When a reception robot backs up to its charging dock, a round-nosed sprung pin, 5 mm across, must touch a bare surface on its tail, to charge its battery to 29.4 V. A diode inside keeps the surface dead until then. The robot may stop 35 mm to either side of centre, and 2 mm high or low. The contact lies on the flat upright face of a plastic block, with two 3.4 mm holes at its own height, 30 mm either side of the middle. From inside, 9 mm counterbores leave a wall 3 mm thick at these holes; the lead comes to one of them. A second contact of the other pole sits 20 mm higher, centre to centre. 200 are needed a year.

The pin's travel sets the face. Sideways it covers 35 + 2.5 = 37.5 mm from the middle, and in height 2 + 2.5 = 4.5 mm. A bar 90 x 10 mm with 4 mm corners gives 41 mm of straight edge each way and 5 mm up and down. At 20 mm spacing, 10 mm of plastic remains between the two poles.

I laser cut it from 3 mm brass, which conducts well and takes a thread, and nickel plate it against tarnish.

No screw head may stand on the face that the pin meets, so the bar itself is tapped M3 at two points 60 mm apart and drawn on from inside. An M3 x 6 screw passes the 3 mm wall and fills the 3 mm of thread, ending flush. Where the lead's eyelet, about 0.8 mm thick, lies under the head, the tip ends that much below the face, with 2.2 mm of thread engaged. The screw also brings the current through the wall. A pin that lands on its tip still has contact, since screw and bar are one conductor; over the sunk tip its round nose dips 0.5 mm and rests on the hole's rim.

The model, in FreeCAD:

```python
"""Dock contact, drawn lying flat about its middle: x runs along the bar, y is up on the robot, and z runs from the wall's face at 0 out to the pin."""

import FreeCAD as App
import Part
from FreeCAD import Vector

SIDES = (1, -1)  # both ways from the middle
CONTACT_SIZE = (90, 10)
CONTACT_T = 3
CONTACT_PITCH = 60


def holes(d, points, start, end):
    return [Part.makeCylinder(d / 2, end - start, Vector(x, y, start)) for x, y in points]


def pads(width, height, radius, thickness):
    box = Part.makeBox(width, height, thickness, Vector(-width / 2, -height / 2, 0))
    corners = [
        e for e in box.Edges
        if abs(e.Vertexes[0].Z - e.Vertexes[-1].Z) > thickness / 2
    ]
    return box.makeFillet(radius, corners)


def both(points):
    """Points and their mirror images about the middle."""
    return [(side * x, y) for x, y in points for side in SIDES]


part = pads(*CONTACT_SIZE, 4, CONTACT_T)
part = part.cut(holes(3, both([(CONTACT_PITCH / 2, 0)]), 0, CONTACT_T))

result = part
Part.show(result)
```
